Lower shell of a palm-sized folding toy quadcopter, 100,000 a year. Datum: craft centre, nose +x, ground z = 0, mm.
- Upper frame: sits on the rim at z 17.2, with 1.4 mm self-tapping screws at (±19.7, ±6.15), and on pivot tops at (0, ±16, 16.6), with the same screw in each. Its aprons carry on the barrels' outer walls from z 11.55 up and back the front arms' open stops; its pads back the piers from z 14.3 up.
- Each pivot: two stacked arm eyes, bore 4.0, z 5.2–10.6 (rear) and 10.7–16.1 (front).
- Arms: 5.5 wide, motor 30.5 from pivot, stopped at 36° and 3° off x. Knocks reach the stops.
- Two steel leaves a side, 13 long, stacked z 4.9–15.7, backs at y ±10.1, held 11.7 apart; 27 N each at most.
- Cell 30 x 17 x 8 at x −2.4, from z 3.9; connector ahead of it.
- Door, 1 thick, up to 18.9 wide, flush at z 2.9, x −20.3 to 22.7; tail tongue, 6 wide, hooked over the floor to x −21.9; M2 insert 3 x 3 at x 20.5.
- Tail switch: neck 2 wide, travel 1.5, above z 15.2.
- Nose lamp: 3 diameter, z 15.5.
- Four pairs of 0.6 leads to grip.
- The nose must stand at z = 0.

Nearly everything in the craft takes its position from this shell, so I want a plastic that holds its size: ABS, injection moulded. All slots and seats open at the rim or the floor, so the mould needs no side cores.

Walls are 1.0 mm. The outer half of each barrel is 1.9 mm, because the open stops push on the arm at a lever of only about 3.5 mm and the motor sits at 30.5 mm, which multiplies a knock. Each post measures 3.9 mm over four straight lands, giving both eyes 0.05 mm of play a side; only the body between the lands is drafted. A 2 mm hollow from below keeps the post's foot from sinking.

Piers beside each barrel seat the leaves by their ends and fall away between them, so that the leaves can bend. A groove across each pier's top, 1.15 mm wide, grips two leads. A ledge round the hatch takes a push on the door. Two feet drop from the floor at z 2.9 to the ground.

The hole for the door's insert is 2.8 mm at its mouth and 2.74 mm at its end, so that the 3.0 mm insert, set hot, melts at least 0.1 mm into the plastic all round. The door's screw pulls it outward, and a hole of 3.0 mm, 2.94 mm at its end, would leave it almost nothing to melt into.

The part in CadQuery (millimetres):

```python
"""Belly."""

import math
import cadquery as cq

WALL = 1.0
DRAFT = 1.0
FINE_DRAFT = 0.6
SLOT_DRAFT = 2.1
SHUT_DRAFT = 3.0
PLAY = 0.15
EDGE_R = 0.4
ROOT_R = 0.3
BODY_HALF_L = 25.3
BODY_HALF_W = 12.0
SIDE_R = 140.0
END_R = 30.0
CORNER_R = 5.0
FLOOR_Z = 2.9
SEAM_Z = 17.2
BELLY_INSET = 0.8
FOOT_X = (12.0, 12.4, 15.5, 17.2)
FOOT_R = 0.7
PIVOT_Y = 16.0
BARREL_R = 5.5
BARREL_FLANK = 20.0
BARREL_ROOT_Y = 10.3
POST_D = 3.9  # over its lands
POST_LANDS = (4, 0.7, 0.05)  # number, width, and height at the foot
POST_HOLLOW = (2.0, 6.0)
POST_TOP_Z = 16.6
POST_SEAT_D = 3.3  # the face on which the pivot screw draws the upper frame down
END_PLAY = 0.1
STOP_WALL = 1.9
ARM_ANGLE = 36.0
FOLD = 33.0  # from the open stop to the folded one
STEP = 5.5
ARM_Z = 5.2
ARM_TOP_Z = 11.4
ARM_W = 5.5
EYE_D = 5.8
SPRING_L = 13.0
SPRING_Y = 10.1
SPRING_SPAN = 11.7
SPRING_PLAY = 0.05
PIER_X = (4.7, 7.2)
PIER_Y = (8.85, 10.9)
PIER_RELIEF = 12.0
LEAD_D = 0.6
LEAD_CLIP = (6.45, 9.85, 16.2)
LEAD_CLIP_W = 2 * LEAD_D - 0.05
LEAD_CLIP_ANGLE = 45.0
POD_DRAFT = 0.55
PILOT_D = 1.15
PILOT_DEPTH = 5.7
BOSS_D = 3.0
CORNER_SCREW = (19.7, 6.15)
CELL = (30.0, 17.0, 8.0)
CELL_PLAY = 0.35
CELL_GUIDE_X = (-13.0, 11.3)
HATCH_HALF = (17.9, 8.75)
LEDGE_Z = FLOOR_Z + 2 * WALL
DOOR_HALF = (18.5, HATCH_HALF[1] - PLAY)
DOOR_WING_HALF = (10.0, 9.45)
DOOR_HEEL_X = -20.3
DOOR_HEEL_W = 7.4
DOOR_TAB = (22.7, 6.0)
DOOR_SCREW_X = 20.5
DOOR_SCREW_WAIST = (1.5, 1.5)
RETAINER = (3.5, 1.6, 0.4)  # its bore is under the thread, so that the screw stays in the door
INSERT = (3.0, 3.0)
INSERT_HOLE_D = 2.8  # at its mouth; the insert is set hot and melts into the rest
INSERT_Z = FLOOR_Z + DOOR_SCREW_WAIST[1]
INSERT_BOSS_D = 5.2
HOOD_X = 14.8
HOOD_W = 3.2
HOOD_Z = 9.5
SWITCH_TRAVEL = 1.5
LAMP_Z = 15.5
LAMP_D = 3.0
SLIDER_Z = (14.2, 15.2, 17.0)
SLIDER_NECK = 2.0
SIDES = (1, -1)
QUARTERS = ((1, 1), (1, -1), (-1, -1), (-1, 1))


def polar(radius, angle):
    return radius * math.cos(math.radians(angle)), radius * math.sin(math.radians(angle))


def lean(height, angle):
    return height * math.tan(math.radians(angle))


def disc(x, y, z, diameter):
    return cq.Workplane(origin=(x, y, z)).circle(diameter / 2)


def oblong(x, y, z, length, width, turn=0):
    return cq.Workplane(origin=(x, y, z)).transformed(rotate=(0, 0, turn)).rect(length, width)


def rounded_plate(x, z, length, width, radius, height):
    return oblong(x, 0, z, length, width).extrude(height).edges("|Z").fillet(radius)


def pilot(x, y, z, depth):
    """A screw's cored pilot hole, from its mouth at z downward."""
    return disc(x, y, z, PILOT_D).extrude(-depth, taper=FINE_DRAFT)


def body_plan(inset, z):
    """The body's outline: bulged sides and ends with round corners."""
    side_y, end_x = BODY_HALF_W - SIDE_R, BODY_HALF_L - END_R  # centres of the bulges
    to_side, to_end, span = SIDE_R - CORNER_R, END_R - CORNER_R, math.hypot(side_y, end_x)
    spread = math.acos((to_side**2 + span**2 - to_end**2) / (2 * to_side * span))
    side_angle = math.degrees(math.atan2(-side_y, end_x) - spread)
    corner_x, corner_y = polar(to_side, side_angle)
    corner_y += side_y
    end_angle = math.degrees(math.atan2(corner_y, corner_x - end_x))

    half_l, half_w, radius = BODY_HALF_L - inset, BODY_HALF_W - inset, CORNER_R - inset
    dx, dy = polar(radius, side_angle)
    sx, sy = corner_x + dx, corner_y + dy
    dx, dy = polar(radius, (side_angle + end_angle) / 2)
    mx, my = corner_x + dx, corner_y + dy
    dx, dy = polar(radius, end_angle)
    ex, ey = corner_x + dx, corner_y + dy
    return (
        cq.Workplane(origin=(0, 0, z))
        .moveTo(ex, -ey)
        .threePointArc((half_l, 0), (ex, ey))
        .threePointArc((mx, my), (sx, sy))
        .threePointArc((0, half_w), (-sx, sy))
        .threePointArc((-mx, my), (-ex, ey))
        .threePointArc((-half_l, 0), (-ex, -ey))
        .threePointArc((-mx, -my), (-sx, -sy))
        .threePointArc((0, -half_w), (sx, -sy))
        .threePointArc((mx, -my), (ex, -ey))
        .close()
    )


def barrel_plan(side, inset, z, root=BARREL_ROOT_Y):
    """A hinge barrel: a round end on two flanks that spread toward the body."""
    x, y = polar(BARREL_R - inset, BARREL_FLANK)
    y += PIVOT_Y
    foot = x + lean(y - root, BARREL_FLANK)
    return (
        cq.Workplane(origin=(0, 0, z))
        .moveTo(side * x, side * y)
        .threePointArc((0, side * (PIVOT_Y + BARREL_R - inset)), (-side * x, side * y))
        .lineTo(-side * foot, side * root)
        .lineTo(side * foot, side * root)
        .close()
    )


def between(lower, upper):
    return cq.Workplane(obj=cq.Solid.makeLoft([lower.val(), upper.val()], True))


def hanging_body(inset, depth):
    """The body's outline extruded downward from the seam, narrowing by the usual draft."""
    return between(body_plan(inset + lean(depth, DRAFT), SEAM_Z - depth), body_plan(inset, SEAM_Z))


def hanging_barrel(side, inset, depth, root=BARREL_ROOT_Y):
    """A barrel's outline extruded downward from the seam, narrowing by the usual draft."""
    shift = lean(depth, DRAFT)
    return between(
        barrel_plan(side, inset + shift, SEAM_Z - depth, root + shift),
        barrel_plan(side, inset, SEAM_Z, root),
    )


def tubs(body_inset, barrel_inset, depth, radius):
    """The body and its two barrels hanging with the usual draft, their lower edges rounded."""
    prisms = [hanging_body(body_inset, depth)]
    prisms += [hanging_barrel(side, barrel_inset, depth, root=8) for side in SIDES]
    return [prism.faces("<Z").edges().fillet(radius) for prism in prisms]


def beside_arm(end, side, along, across, angle):
    """A point beside an arm that stands at that angle; across counts outward."""
    (ax, ay), (bx, by) = polar(along, angle), polar(across, angle + 90)
    return end * (ax + bx), side * (PIVOT_Y + ay + by)


def swing_plan(end, side, half, z):
    """What an arm of that half width sweeps in the barrel's wall. Its edges are the open and the folded stop."""
    folded = ARM_ANGLE - FOLD
    corners = [(1, half, ARM_ANGLE), (9, half, ARM_ANGLE), (9, -half, folded), (1, -half, folded)]
    points = [beside_arm(end, side, *corner) for corner in corners[:: -end * side]]
    return cq.Workplane(origin=(0, 0, z)).polyline(points).close()


def door_room(grow, z, height):
    """The door's plate with its two wings, the heel at the tail and the screw's tab at the nose."""
    room = rounded_plate((DOOR_TAB[0] + grow) / 2, z, DOOR_TAB[0] + grow, DOOR_TAB[1] + 2 * grow, 2 + grow, height)
    for x, y in (DOOR_HALF, DOOR_WING_HALF):
        room = room.union(rounded_plate(0, z, 2 * (x + grow), 2 * (y + grow), 0.5 + grow, height))
    return room.union(rounded_plate(DOOR_HEEL_X + 2, z, 4 + 2 * grow, DOOR_HEEL_W + 2 * grow, 0.5 + grow, height))


def belly_body():
    """The belly as a solid, with its barrels and front feet."""
    feet = (
        cq.Workplane("XZ")
        .polyline(
            [
                (FOOT_X[0], FLOOR_Z + 1),
                (FOOT_X[0], FLOOR_Z),
                (FOOT_X[1], 0),
                (FOOT_X[2], 0),
                (FOOT_X[3], FLOOR_Z),
                (FOOT_X[3], FLOOR_Z + 1),
            ]
        )
        .close()
        .extrude(BODY_HALF_W, both=True)
        .faces("<Z")
        .edges("|Y")
        .fillet(FOOT_R)
        .intersect(hanging_body(BELLY_INSET, SEAM_Z))
        .cut(oblong(0, 0, 0, 2 * BODY_HALF_L, 2 * (HATCH_HALF[1] + 0.1)).extrude(FLOOR_Z + 1, taper=DRAFT))
    )
    body, *barrels = tubs(BELLY_INSET, 0, SEAM_Z - FLOOR_Z, EDGE_R)
    for barrel in barrels:
        body = body.union(barrel)
    return body.union(feet)


def arm_slot(end, side):
    """The slot for an arm, open at the rim. The front arms stand one step higher."""
    depth = SEAM_Z - (ARM_Z - END_PLAY + STEP * (end > 0))
    return swing_plan(end, side, ARM_W / 2 + lean(depth, SLOT_DRAFT), SEAM_Z).extrude(-depth, taper=SLOT_DRAFT)


def apron_gap(side):
    """Between the two slots the wall ends over the rear arm; the upper frame's apron goes on from there."""
    return oblong(0, side * (PIVOT_Y + BARREL_R - 1), SEAM_Z, 7, 4).extrude(ARM_TOP_Z - SEAM_Z, taper=SHUT_DRAFT)


def lamp_notch():
    half = LAMP_D / 2 + PLAY
    depth = SEAM_Z - LAMP_Z + half
    return (
        oblong(BODY_HALF_L - 1.2, 0, SEAM_Z, 3, 2 * (half + lean(SEAM_Z - LAMP_Z, SHUT_DRAFT)))
        .extrude(-depth, taper=SHUT_DRAFT)
        .faces("<Z")
        .edges("|X")
        .fillet(half - 0.2)
    )


def slider_notch():
    """Its sides are the slider's two stops."""
    depth = SEAM_Z - SLIDER_Z[1] + PLAY
    width = SLIDER_NECK + SWITCH_TRAVEL + 2 * lean(depth, SHUT_DRAFT)
    return oblong(1.2 - BODY_HALF_L, 0, SEAM_Z, 3, width).extrude(-depth, taper=SHUT_DRAFT)


def post():
    """A pivot post on its shoulder. Only its body has draft; its lands are straight, so that both eyes fit it alike."""
    inside, shoulder, (count, wide, high) = FLOOR_Z + WALL, ARM_Z - END_PLAY, POST_LANDS
    height, neck_z = POST_TOP_Z - shoulder, POST_TOP_Z - 0.2
    bars = cq.Workplane()
    for i in range(count // 2):
        bar = oblong(0, 0, shoulder, 2 * POST_D, wide, (i + 0.5) * 360 / count).extrude(height, taper=FINE_DRAFT)
        bars = bars.union(bar) if i else bar
    lands = disc(0, 0, shoulder, POST_D).extrude(height).faces(">Z").edges().chamfer(0.2).intersect(bars)
    core_r = POST_D / 2 - high
    core = (
        cq.Workplane("XZ")
        .polyline(
            [
                (0, inside),
                (EYE_D / 2, inside),
                (EYE_D / 2 - lean(shoulder - inside, DRAFT), shoulder),
                (core_r, shoulder),
                (core_r - lean(neck_z - shoulder, POD_DRAFT), neck_z),
                (POST_SEAT_D / 2 + lean(0.2, 30), neck_z),
                (POST_SEAT_D / 2, POST_TOP_Z),
                (0, POST_TOP_Z),
            ]
        )
        .close()
        .revolve(360, (0, 0, 0), (0, 1, 0))
    )
    return core.union(lands)


def post_hollow(side):
    return disc(0, side * PIVOT_Y, FLOOR_Z, POST_HOLLOW[0]).extrude(POST_HOLLOW[1], taper=DRAFT)


def pier(end, side):
    """It seats one end of a barrel's two leaves. The groove in its top grips one motor's leads, and the upper frame closes it."""
    x, y, z = LEAD_CLIP
    block = oblong(
        end * sum(PIER_X) / 2, side * sum(PIER_Y) / 2, LEDGE_Z, PIER_X[1] - PIER_X[0], PIER_Y[1] - PIER_Y[0]
    ).extrude(SEAM_Z - END_PLAY - LEDGE_Z, taper=FINE_DRAFT)
    groove = oblong(end * x, side * y, z, 6, LEAD_CLIP_W, -end * side * LEAD_CLIP_ANGLE).extrude(SEAM_Z - z)
    return block.cut(groove)


def spring_room(side):
    """The leaves lie by their ends only, in narrow straight seats; inside the span the piers fall away."""
    tip, depth = SPRING_L / 2 + SPRING_PLAY, SEAM_Z - LEDGE_Z
    seat, inner = SPRING_SPAN / 2, PIER_X[0] - 0.1
    back = SPRING_Y - lean(depth, FINE_DRAFT)
    half = [(inner, back - lean(seat - inner, PIER_RELIEF)), (seat, back), (seat, PIER_Y[1])]
    corners = half + [(-x, y) for x, y in half[::-1]]
    relief = (
        cq.Workplane(origin=(0, 0, SEAM_Z))
        .polyline([(x, side * y) for x, y in corners[::side]])
        .close()
        .extrude(-depth, taper=FINE_DRAFT)
    )
    mouth = tip + lean(depth, FINE_DRAFT)
    return (
        cq.Workplane("XZ", origin=(0, side * (SPRING_Y + PIER_Y[1]) / 2, 0))
        .polyline([(-tip, LEDGE_Z), (tip, LEDGE_Z), (mouth, SEAM_Z), (-mouth, SEAM_Z)])
        .close()
        .extrude((PIER_Y[1] - SPRING_Y) / 2, both=True)
        .union(relief)
    )


def ledge():
    """The frame round the hatch on which the door seats. It is open at the tail for the door's tongue."""
    inside = FLOOR_Z + WALL
    height = LEDGE_Z - inside
    return (
        body_plan(BELLY_INSET + WALL / 2 + lean(SEAM_Z - inside, DRAFT), inside)
        .extrude(height)
        .union(oblong(0, 0, inside, 2 * PIER_X[1], 2 * PIER_Y[1]).extrude(height))
        .cut(rounded_plate(0, inside, 2 * HATCH_HALF[0], 2 * HATCH_HALF[1], 0.5, height))
        .cut(oblong(-BODY_HALF_L / 2, 0, inside, BODY_HALF_L, DOOR_HEEL_W + 2 * PLAY).extrude(height))
    )


def hood_room():
    inside = FLOOR_Z + WALL
    return oblong(HATCH_HALF[0] - 3, 0, inside, 6, 2 * HOOD_W).extrude(HOOD_Z - inside, taper=SHUT_DRAFT)


def insert_hole():
    inside, end = FLOOR_Z + WALL, INSERT_Z + INSERT[1]
    return (
        disc(DOOR_SCREW_X, 0, inside, RETAINER[0] + 2 * PLAY)
        .extrude(INSERT_Z - inside, taper=DRAFT)
        .union(disc(DOOR_SCREW_X, 0, INSERT_Z, INSERT_HOLE_D).extrude(INSERT[1], taper=FINE_DRAFT))
        .union(disc(DOOR_SCREW_X, 0, end, INSERT[0] - 0.3).extrude(HOOD_Z - end, taper=DRAFT))
    )


def insert_boss():
    """The boss for the door's screw, tied to the nose. Its hood keeps the battery's connector down."""
    inside, nose = FLOOR_Z + WALL, BODY_HALF_L - BELLY_INSET - 0.8
    height = HOOD_Z + WALL - inside
    return (
        disc(DOOR_SCREW_X, 0, inside, INSERT_BOSS_D)
        .extrude(height, taper=FINE_DRAFT)
        .union(oblong((HOOD_X + nose) / 2, 0, inside, nose - HOOD_X, HOOD_W).extrude(height, taper=FINE_DRAFT))
        .cut(hood_room())
    )


def stop_wall(side):
    """The barrel's outer half is thicker, for it carries both open stops."""
    inside = FLOOR_Z + WALL
    depth = SEAM_Z - inside
    outer_half = oblong(0, side * (PIVOT_Y + BARREL_R / 2 + 0.4), inside, 3 * BARREL_R, BARREL_R)
    bore = disc(0, side * PIVOT_Y, SEAM_Z, 2 * (BARREL_R - STOP_WALL))
    return (
        hanging_barrel(side, WALL / 2, depth)
        .intersect(outer_half.extrude(depth, taper=DRAFT))
        .cut(bore.extrude(-(SEAM_Z - ARM_Z + 0.4), taper=DRAFT))
    )


inside = FLOOR_Z + WALL
depth = SEAM_Z - inside
belly = belly_body()
for room in tubs(BELLY_INSET + WALL, WALL, depth, ROOT_R):
    belly = belly.cut(room)
for side in SIDES:
    belly = belly.union(stop_wall(side)).cut(apron_gap(side))
for end, side in QUARTERS:
    belly = belly.cut(arm_slot(end, side))

# Pivot posts
for side in SIDES:
    belly = (
        belly.union(post().translate((0, side * PIVOT_Y, 0)))
        .cut(pilot(0, side * PIVOT_Y, POST_TOP_Z, PILOT_DEPTH))
        .cut(post_hollow(side))
    )

# Corner bosses, each tied to the wall
for end, side in QUARTERS:
    x, y = end * CORNER_SCREW[0], side * CORNER_SCREW[1]
    turn = end * side * 50 + 90 - end * 90
    dx, dy = polar(3.1 / 2, turn)
    belly = (
        belly.union(oblong(x + dx, y + dy, inside, 3.1, WALL + 0.1, turn).extrude(depth - 1, taper=FINE_DRAFT))
        .union(disc(x, y, inside, BOSS_D + 2 * lean(depth, FINE_DRAFT)).extrude(depth, taper=FINE_DRAFT))
        .cut(pilot(x, y, SEAM_Z, PILOT_DEPTH))
    )

# Battery hatch with the door's seat and its screw's boss, and ribs that guide the cell
belly = belly.cut(door_room(PLAY, FLOOR_Z, WALL)).union(ledge()).union(insert_boss()).cut(insert_hole())
for x in CELL_GUIDE_X:
    for side in SIDES:
        rib = oblong(x, side * (CELL[1] / 2 + CELL_PLAY + 0.55), inside, WALL + 0.1, 1.1)
        belly = belly.union(rib.extrude(CELL[2] - 1, taper=FINE_DRAFT))

# Seats of the detent springs
for end, side in QUARTERS:
    belly = belly.union(pier(end, side))
for side in SIDES:
    belly = belly.cut(spring_room(side))

# Openings for the nose lamp and the switch slider
belly = belly.cut(lamp_notch()).cut(slider_notch())

result = belly
```
